A solenoid releases a switch by turning its trip shaft, and this lever joins the two. The shaft is 10 in diameter. The solenoid's plunger carries a 4 mm cross pin in a clevis with a gap of 6.6; the pin runs parallel to the shaft, 56 below its axis, and moves 15 in a straight level line from straight under the shaft. The shaft must turn 15° with it. The push is 40 N, rising to 80 N at most. It works indoors, without attention for years, and 1,200 are needed a year.

The pin moves straight and the lever on an arc: after 15° the pin is 56 / cos 15° = 58 from the shaft. A round hole would jam, so the lever ends in a fork, with a slot 4.2 wide and open downward. Its prongs reach to about 62 and still embrace the pin at the end of the stroke. The open slot also lets the solenoid's pin enter from below at assembly.

I cut it from 6 mm S235 by laser, which fits the clevis with 0.3 on each side, then finish the bore, drill the pin hole across the head from the plate's edge, and zinc it. The outline tapers from a head of 17 round the shaft to 13 at the fork.

A 3 mm spring pin across the head drives the shaft. At 80 N the torque is 4.5 N·m at the start of the stroke and 80 × 0.056 / cos² 15° = 4.8 N·m at its end, or 480 N on each side of the shaft, where such a pin bears about 3 kN. The plate's 6 mm leaves 1.5 beside the pin hole.

The part in build123d (millimetres):

```python
"""Coil lever. Its fork takes the pin of the trip coil's plunger."""

import math
from build123d import *

X = Vector(1, 0, 0)
CUT = Mode.SUBTRACT


def polar(radius, angle, centre=(0, 0)):
    """(y, z) at a radius and an angle about a shaft."""
    return centre[0] - radius * math.cos(math.radians(angle)), centre[1] + radius * math.sin(math.radians(angle))


def radial(angle):
    return Vector(0, *polar(1, angle))


def minus(a, b):
    return a[0] - b[0], a[1] - b[1]


TRIP = (-29, 171)
TRIP_BORE = 10.1
TRIP_PIN_D = 3
TRIP_ARM_T = 6
COIL_Z = 115


def side(x=0):
    """Sketch plane for (y, z), facing +x."""
    return Plane.YZ.offset(x)


def web(plane, *eyes):
    """Round eyes (centre, radius), taken anticlockwise, and the web between their tangents."""
    with BuildSketch(plane) as sketch:
        normals = [math.degrees(math.atan2(*minus(b, a)[::-1]) - math.acos((r - s) / math.dist(a, b))) for (a, r), (b, s) in zip(eyes, eyes[1:] + eyes[:1])]
        with BuildLine():
            for (a, r), (b, s), start, end in zip(eyes, eyes[1:] + eyes[:1], normals[-1:] + normals, normals):
                CenterArc(a, r, start, (end - start) % 360)
                Line(polar(r, 180 - end, a), polar(s, 180 - end, b))
        make_face()
    return sketch.sketch


def boss(d, starts, way, length, mode=Mode.ADD):
    with Locations([Plane(start, z_dir=way) for start in starts]):
        Cylinder(d / 2, length, align=(Align.CENTER, Align.CENTER, Align.MIN), mode=mode)


def drill(d, starts, way, length):
    boss(d, starts, way, length, CUT)


def bore(d, *centres):
    """Holes right through, parallel to the shafts."""
    drill(d, [(-600, *centre) for centre in centres], X, 1200)


def cross_hole(d, x, angle=0, reach=30):
    """A hole across the shaft's axis."""
    drill(d, [(x, *polar(reach, angle))], -radial(angle), 2 * reach)


def trip_shaft_arm(*ends):
    extrude(web(side(), ((0, 0), 8.5), *ends), TRIP_ARM_T / 2, both=True)
    bore(TRIP_BORE, (0, 0))


reach = COIL_Z - TRIP[1]
with BuildPart() as lever:
    trip_shaft_arm(((0, reach), 6.5))
    cross_hole(TRIP_PIN_D, 0)
    extrude(web(side(), ((0, reach + 1), 2.1), ((0, reach - 8), 2.1)), TRIP_ARM_T, both=True, mode=CUT)

result = lever.part
```
